A magnetic position switch has to sit against the tube of a cylinder, held by one of the tie rods beside it. The user slides it to any place along the stroke.

Datum: the tie rod's axis, 6 mm rod, with y outward and z up. The tube is 45 mm across, its axis at y −18.5, z −18.5. The switch is 50 mm long and weighs up to 70 g with its plug. Its case fills y 4 to 19 and z −21.5 to −5.5, with its sensing face on the tube. Two M3 screws, 36 mm apart at y 10.5, come up through it and reach 5 mm past its top.

The part goes on from outside with the cylinder complete. It must stay on when slackened, and a knock mustn't swing it round the rod. It mustn't disturb the magnet's field. 2,000 a year.

The shape is the same all along its 50 mm, and 2,000 a year is 100 m of profile. That suits an aluminium extrusion, sawn, drilled and tapped, and aluminium leaves the field alone.

A hook with a 6.4 mm slot, open toward the cylinder, slips over the tie rod from outside. Two M4 set screws, 30 mm apart, lock it. They slant by 30° and come in across the slot's mouth, so they press the rod into the hook and also bar its way out. Slackened half a turn, the bracket slides but can't fall off.

A 2.5 mm thick heel reaches over the tube to 0.15 mm from it. With the switch on the tube's side and the heel on its top, the pair can't turn about the rod. The 0.15 mm takes up only part of the extrusion's spread. The heel's underside runs on from the slot's upper side, so a slot that is 0.25 mm narrow lowers it by 0.23 mm. The heel is then 0.23 − 0.15 = 0.08 mm too low. That doesn't hold the switch off, since lifting the heel swings the switch toward the tube. Both touch, and the set screws spring the tie rod away from the tube by less than 0.1 mm, which does it no harm. The flat underside has two M3 threads, 6 mm deep, for the switch.

The part in FreeCAD (millimetres):

```python
"""Switch bracket 40. Two slanted set screws press the tie rod into the hook. They close its mouth too: slackened half a turn, the bracket slides but stays on."""

import FreeCAD as App
import Part
from FreeCAD import Vector
from math import cos, radians, sin, sqrt


class Thread:
    def __init__(self, d, pitch, length):
        self.d = d
        self.pitch = pitch
        self.length = length


class Drilling:
    def __init__(self, d, depth):
        self.d = d
        self.depth = depth


class Size:
    """What changes with the bore."""
    def __init__(self, tube, tie_square):
        self.tube = tube  # outside
        self.tie_square = tie_square


BORE_40 = Size(tube=45, tie_square=37)
TIE = Thread(6, 1, 14)
SWITCH = 50
SWITCH_IN, SWITCH_OUT = 4, 19  # sensing face, outer face
BRACKET_TOP, BRACKET_FOOT, BRACKET_RIDGE, BRACKET_ROUND = 9, -5.5, 7, 1
HOOK, JAW_TIP, JAW_LAND = 6.4, -0.5, 0.8  # as extruded, +-0.25
HEEL, HEEL_GAP = 2.5, 0.15  # thickness; off the tube, at nominal size
SET_SCREW, SET_SCREWS_APART, SET_SCREW_SLANT = Thread(4, 0.7, 6), 30, 30
SWITCH_SCREW, SWITCH_SCREWS_APART, SWITCH_SCREW_Y = Thread(3, 0.5, 16), 36, 10.5
SWITCH_TAP, SWITCH_CORE = 6, Drilling(2.5, 7.5)


def pair(apart, y=0, z=0):
    return [Vector(-apart / 2, y, z), Vector(apart / 2, y, z)]


SET_SCREW_OUT = TIE.d / 2 + SET_SCREW.length


def tube_centre(size):
    """Where the tube's axis lies, y and z, while the switch's sensing face is on the tube."""
    y = SWITCH_IN - size.tube / 2
    return y, -sqrt(size.tie_square ** 2 / 2 - y ** 2)


def bracket_section(size):
    """The extruded section: a hook that opens toward the cylinder's middle, a 45 degree roof over the switch, and a heel that reaches to the tube.
    Heel and switch straddle the tube, so a knock can't turn the bracket about its tie rod."""
    slant, play, (tube_y, tube_z) = radians(SET_SCREW_SLANT), (HOOK - TIE.d) / 2, tube_centre(size)
    hook_y, hook_z = -play * sin(slant), play * cos(slant)  # the play lies toward the set screws
    ceiling, chin, eave = hook_z + HOOK / 2, hook_z - HOOK / 2 - JAW_LAND, BRACKET_TOP - (SWITCH_OUT - BRACKET_RIDGE)
    heel = tube_y + sqrt((size.tube / 2 + HEEL_GAP + BRACKET_ROUND) ** 2 - (ceiling + BRACKET_ROUND - tube_z) ** 2) - BRACKET_ROUND
    back = [((z * cos(slant) - SET_SCREW_OUT) / sin(slant), z) for z in (BRACKET_TOP, ceiling + HEEL)]  # square to the set screws

    x = -SWITCH / 2
    points = [(hook_y, hook_z - HOOK / 2), (JAW_TIP, hook_z - HOOK / 2), (JAW_TIP, chin),
              (JAW_TIP + chin - BRACKET_FOOT, BRACKET_FOOT), (SWITCH_OUT, BRACKET_FOOT),
              (SWITCH_OUT, eave), (BRACKET_RIDGE, BRACKET_TOP), *back, (heel, ceiling + HEEL),
              (heel, ceiling), (hook_y, ceiling)]
    points = [Vector(x, y, z) for y, z in points]
    hook = Part.Arc(points[-1], Vector(x, hook_y + HOOK / 2, hook_z), points[0]).toShape()
    outline = Part.Wire(Part.makePolygon(points).Edges + [hook])
    body = Part.Face(outline).extrude(Vector(SWITCH, 0, 0))

    corners = []
    for e in body.Edges:
        c = e.CenterOfMass
        lengthwise = abs(c.x) < 1e-3
        if lengthwise and (abs(c.z - eave) < 1e-3 or abs(c.z - BRACKET_TOP) < 1e-3 or abs(c.y - heel) < 1e-3):
            corners.append(e)
    return body.makeFillet(BRACKET_ROUND, corners)


size = BORE_40

bracket = bracket_section(size)

holes = []
set_screw_axis = Vector(0, -sin(radians(SET_SCREW_SLANT)), cos(radians(SET_SCREW_SLANT)))
for at in pair(SET_SCREWS_APART):
    holes.append(Part.makeCylinder(SET_SCREW.d / 2, SET_SCREW_OUT + 1, at, set_screw_axis))
for at in pair(SWITCH_SCREWS_APART, SWITCH_SCREW_Y, BRACKET_FOOT):
    holes.append(Part.makeCylinder(SWITCH_SCREW.d / 2, SWITCH_TAP, at))
    holes.append(Part.makeCylinder(SWITCH_CORE.d / 2, SWITCH_CORE.depth, at))
for hole in holes:
    bracket = bracket.cut(hole)

result = bracket
Part.show(result)
```
